A torch-cable tube and two motor leads pass through the round flange of a robot's wrist fork. This part has to hold all three there, so that they neither rattle nor chafe when the forearm rolls 150° each way.

- Flange: plain bore Ø56, about 40 mm long, with no shoulder.
- Torch tube: Ø33, on the bore's axis, electrically insulating.
- Leads: two, Ø6, 22 mm either side of the axis. They are fitted with their plugs already on, which pass a 22 mm hole but not one of lead size. They twist behind the flange and must not turn or creep in it.
- Nothing may work loose and drop into the fork.
- Surroundings: a warm workshop with welding fumes.
- 400 a year.

Everything here is a light grip on round things, which a soft disc can give without fasteners. EPDM sheet 8 mm thick is stiff enough to stay square in the bore, and laser cutting needs no mould.

The disc is 56.8 mm across, 0.8 mm over the bore. It therefore stays put by its own squeeze where there is no shoulder. The centre hole is 32.6 mm for the 33 mm tube. The two lead holes are 5.8 mm for 6 mm leads, so the leads are held against twisting but not pinched hard.

The thinnest web, between tube and lead, is 22 − 2.9 − 16.3 = 2.8 mm. Outside each lead 3.5 mm remain.

With closed lead holes the disc could not be fitted, as no plug goes through 5.8 mm. A slit therefore runs from the rim to each lead hole, straight out through those 3.5 mm and through the full 8 mm of thickness. It is 0.3 mm wide, and the laser cuts it along with the outline. Each lead is laid in from the side, and the bore squeezes the slit shut: it shortens the rim by π × 0.8 = 2.5 mm, and the two slits take up only 0.6 mm of that.

The part in OpenSCAD (millimetres):

```openscad
// Fork bush.

$fn = 180;

function ring(pcd, count, start = 0) =
    [for (k = [0 : count - 1]) let (angle = start + 360 * k / count) pcd / 2 * [cos(angle), sin(angle)]];

FORK_BORE = 56;
TORCH_TUBE = [30, 33];
WRIST_LEAD = 6;
BUSH_LEADS = ring(44, 2);
SLIT = 0.3;  // from the rim to each lead's hole: a lead is laid in with its plug on, and the bore shuts the slit
thickness = 8;

module rounds(d, spots) {
    for (spot = spots)
        translate(spot) circle(d = d);
}

linear_extrude(thickness)
    difference() {
        circle(r = FORK_BORE / 2 + 0.4);
        rounds(WRIST_LEAD - 0.2, BUSH_LEADS);
        circle(d = TORCH_TUBE[1] - 0.4);
        for (spot = ring(FORK_BORE, 2))
            translate(spot) square([10, SLIT], center = true);
    }
```
